Each of the two headlamps in a model truck's front bumper needs a clear cover over its circuit board, 10,000 a year in all. The board measures 33 x 14.5 mm with corners of 4 mm radius, carries two low white LEDs 6 mm either side of its middle, and is held together with the cover by two M2 cap screws 26.4 mm apart on its long centre line; both lie in a recess 38 x 17 mm, whose depth falls from 6.1 mm at one end to 4.6 mm at the other and of which the board takes 1 mm. Stones, branches and muddy water strike it from the front.

A cover that faces stones should not shatter, so it is polycarbonate, injection moulded in a polished tool that leaves it clear.

It has the board's outline and is 3.6 mm deep, which brings its face just level with the mouth of the recess at the shallow end, so its edge does not stand out where branches slide past. A hollow of 20.4 x 11.9 mm behind the window gives the LEDs room and leaves 1.3 mm of material in front of them.

The ends stay solid, because the screws clamp through them onto the board. Each has a 2.2 mm hole with a 4.2 mm counterbore, 1 mm deep, for the screw's 3.8 mm head, which still stands 1 mm above the face. All hollows open to the front or back and the sides have 1 degree of draft, so a plain two-part tool is enough.

The part in CadQuery (millimetres):

```python
"""Lamp lens. z from the lamp board's face, forward."""

import cadquery as cq

DRAFT = 1
CLEAR = {2: 2.2, 2.5: 2.7, 3: 3.2}  # clearance holes
LAMP_SIZE = (33, 14.5)
LAMP_SCREW = 13.2
LENS_DEPTH = 3.6


def rect(width, height, r):
    return cq.Sketch().rect(width, height).vertices().fillet(r)


wide, high = LAMP_SIZE
screws = [(LAMP_SCREW, 0), (-LAMP_SCREW, 0)]

pocket = (
    cq.Workplane("XY")
    .placeSketch(rect(2 * (LAMP_SCREW - 3), high - 2 * 1.3, 1.5))
    .extrude(LENS_DEPTH - 1.3, taper=DRAFT)
)

lens = (
    cq.Workplane("XY")
    .placeSketch(rect(wide, high, 4))
    .extrude(LENS_DEPTH, taper=DRAFT)
    .cut(pocket)
    .faces(">Z")
    .workplane(origin=(0, 0, LENS_DEPTH))
    .pushPoints(screws)
    .cboreHole(CLEAR[2], 4.2, 1)
)

result = lens
```
